Design the folding blade for the rotors that turn anticlockwise, seen from above. Two make a 560 mm propeller.

The blade swings on an upright 7.8 mm post, 16 mm from the rotor's axis, so its tip is 264 mm from the post. It lies between two flat washers, 20 mm across and 8 mm apart. A wave spring under the lower one presses with 30 N, and can give another 0.2 mm as the blade swells. A hub block faces the post at 10.3 mm; the blade must swing 90 degrees each way past it.

A rotor lifts 29 N at 3,750 rpm in hover, for 0.8 N m, and 73 N at 6,000 rpm. The two blades of a rotor must balance within 3 g mm. They fly outdoors in damp and dry air, at 0 to 40 °C, and get replaced after knocks. 400 a year of this hand.

A twisted aerofoil needed 400 times a year, cheap to replace and alike enough to pair, calls for moulding. Glass-filled nylon gives stiffness and survives knocks.

The chord is greatest at about 60 mm from the post, some 50 mm at 18 degrees of pitch. It tapers to about 20 mm at 7 degrees near the tip, where the air is fastest. Edges are 0.8 mm thick over most of the length, so they fill.

At 6,000 rpm a blade of about 34 g, centred some 0.11 m out, pulls with about 1,450 N. The root keeps a full 20 x 6 mm section and runs into the aerofoil without a step. With an estimated 2 N m of bending it sees 29 MPa.

The eye's 10 mm radius clears the hub block by 0.3 mm. A boss, 15 mm across and 2 mm high, lengthens the bore to 8 mm: 1,450 / (7.8 x 8) = 23 MPa on the post. A low rib stiffens the neck, and a small flat on the eye takes the gate.

The model, in build123d:

```python
"""Blade CCW."""

import functools
import math
from build123d import *

BLADE_R = 10
BLADE_T = 6
BLADE_BORE = 8
EYE_BOSS, EYE_BOSS_D, EYE_DRAFT, EYE_FILLET = 2, 15, 5, 1  # under the blade's eye: it lengthens the bore and centres the load in it
BLADE_GATE = -9.7
BLADE_ROWS = [(0, BLADE_R, -BLADE_R, 0, 0, BLADE_T, 0.5, BLADE_T), (BLADE_R, BLADE_R, -BLADE_R, 0, 0, BLADE_T, 0.5, BLADE_T),
              (15, 10.8, -12.5, 0.1, -0.5, 5.8, 0.5, 4.8), (22, 13, -19.5, 1, -3, 5.2, 0.4, 2.4), (32, 16, -27, 3, -8, 4.4, 0.25, 0.9),
              (44, 17, -30, 4, -10.5, 4.1, 0.15, 0.8), (60, 17.5, -30, 4.5, -11, 3.9, 0.1, 0.8), (90, 17.5, -26.5, 4, -9, 3.7, 0.1, 0.8),
              (130, 16.5, -21, 3.2, -6, 3.2, 0.1, 0.8), (175, 15.5, -15.5, 2.3, -3.8, 2.7, 0.1, 0.8), (215, 14, -11, 1.6, -2.3, 2.2, 0.1, 0.8),
              (250, 12.5, -7.5, 1.2, -1.4, 1.8, 0.1, 0.8), (259, 11.3, -6.1, 1, -1.1, 1.6, 0.1, 0.8), (264, 7, -2, 0.6, -0.4, 1.3, 0.1, 0.8)]
BLADE_SPINE = [(11, 7, 2.6), (18, 7, 3), (27, 5.5, 3.1), (36, 3.5, 2.8), (44, 1.5, 1.6)]  # x, half width and height of the rib on its back


def blade_row(x):
    """The blade's section at x, on curves that pass through the rows and never overshoot them."""
    rows = BLADE_ROWS
    rates = [[(v - u) / (b[0] - a[0]) for u, v in zip(a, b)] for a, b in zip(rows, rows[1:])]
    slopes = [rates[0], *([2 * p * q / (p + q) if p * q > 0 else 0 for p, q in zip(a, b)] for a, b in zip(rates, rates[1:])), rates[-1]]
    k = max(i for i in range(len(rows) - 1) if rows[i][0] <= x + 1e-9)
    h = rows[k + 1][0] - rows[k][0]
    t = (x - rows[k][0]) / h
    return [(1 + 2 * t) * (1 - t) ** 2 * a + t * (1 - t) ** 2 * h * p + t * t * (3 - 2 * t) * b + t * t * (t - 1) * h * q
            for a, b, p, q in zip(rows[k], rows[k + 1], slopes[k], slopes[k + 1])]


def blade_stations(count=32):
    """Closer together at the root and the tip."""
    first, last = BLADE_R, BLADE_ROWS[-1][0]
    return [first + (last - first) * (k / count - 0.7 * math.sin(2 * math.pi * k / count) / (2 * math.pi)) for k in range(count + 1)]


def aerofoil(x, spin):
    _, y0, y1, z0, z1, thick, under, edge = blade_row(x)
    shares = (0, 0.05, 0.15, 0.3, 0.5, 0.75, 1)
    belly = lambda s: (thick - edge) * s ** 0.65 * (1 - s) / 0.331
    skin = lambda side, part: [Vector(x, spin * (y0 + (y1 - y0) * s), z0 + (z1 - z0) * s + side * (edge / 2 + part * belly(s))) for s in shares]
    back, face, marks = skin(1, 1 - under), skin(-1, under), [s ** 0.75 for s in shares]
    return Wire([Edge.make_spline(back, parameters=marks), Edge.make_line(back[-1], face[-1]),
                 Edge.make_spline(face, parameters=marks), Edge.make_line(face[0], back[0])])


def spine(x, half, high):
    return Wire([Edge.make_three_point_arc((x, -half, 0), (x, 0, high), (x, half, 0)), Edge.make_line((x, half, 0), (x, -half, 0))])


@functools.cache
def blade(spin):
    """Blades are weighed on a moment scale and paired within 3 g mm."""
    with BuildPart() as p:
        with BuildSketch():
            Circle(BLADE_R)
            Rectangle(BLADE_R, 2 * BLADE_R, align=(Align.MIN, Align.CENTER))
            with Locations((BLADE_GATE, 0)):  # a flat for the gate
                Rectangle(BLADE_R, BLADE_R, align=(Align.MAX, Align.CENTER), mode=Mode.SUBTRACT)
        extrude(amount=BLADE_T / 2, both=True)
        with BuildSketch(Plane.XY.offset(-BLADE_T / 2)):
            Circle(EYE_BOSS_D / 2)
        extrude(amount=-EYE_BOSS, taper=EYE_DRAFT)
        fillet([e for e in p.edges().filter_by(GeomType.CIRCLE) if abs(2 * e.radius - EYE_BOSS_D) < 0.01], EYE_FILLET)
        add(Solid.make_loft([aerofoil(x, spin) for x in blade_stations()]))
        add(Solid.make_loft([spine(*row) for row in BLADE_SPINE]))
        Hole(BLADE_BORE / 2)
    return p.part


result = blade(1)
```
